- Job: upright of a roller conveyor's welded stand, which has eight of them in two rows.
- Datum is the floor. A foot plate's top lies at 12 mm and a head plate's underside at 993 mm; both stay on for good.
- The head plate is bolted to the conveyor by two bolts, 70 mm to each side of the upright's axis, along the conveyor. Their heads are tightened from below.
- A 50 × 100 mm rail runs along the outer side with its middle at 110 mm. A 50 × 100 mm tie meets the inner side with its middle at 900 mm.
- Load: conveyor and sheet weigh about 5 kN. On an uneven floor four uprights may carry it all, 1.3 kN each.
- Yearly need: 48.

An upright 981 mm long with 1.3 kN on it is lightly loaded. In 100 × 100 × 3 mm box section the stress is about 1 MPa, so the neighbours decide the size, not strength.

The 100 mm faces give the rail and the tie a broad seat for their welds, which makes the stand stiff sideways. They also stop 20 mm short of each bolt's centre, so an M10 head can still be turned beside them. The 3 mm wall is thick enough to weld easily and keeps eight legs light.

The part is S235 tube, sawn square at both ends. Plates close both ends, so a 4 mm hole, 360 mm up, lets hot air escape during welding.

The model, in CadQuery:

```python
"""Leg. Its origin is on its axis at the lower end, 12 mm above the floor; z points up and x along the conveyor."""

import cadquery as cq

LEG = (100, 100, 3)
VENT = 4
CONVEYOR_Z = (1005, 1260)
LEG_PLATE_T = 12

length = CONVEYOR_Z[0] - 2 * LEG_PLATE_T

width, height, wall = LEG
bore = (
    cq.Workplane("XY")
    .rect(width - 2 * wall, height - 2 * wall)
    .extrude(length)
    .edges("|Z")
    .fillet(wall)
)
vent = (
    cq.Workplane("YZ", origin=(width / 2, 0, min(length / 2, 360)))
    .circle(VENT / 2)
    .extrude(-wall)
)
tube = (
    cq.Workplane("XY")
    .rect(width, height)
    .extrude(length)
    .edges("|Z")
    .fillet(2 * wall)
    .cut(bore)
    .cut(vent)
)

result = tube
```
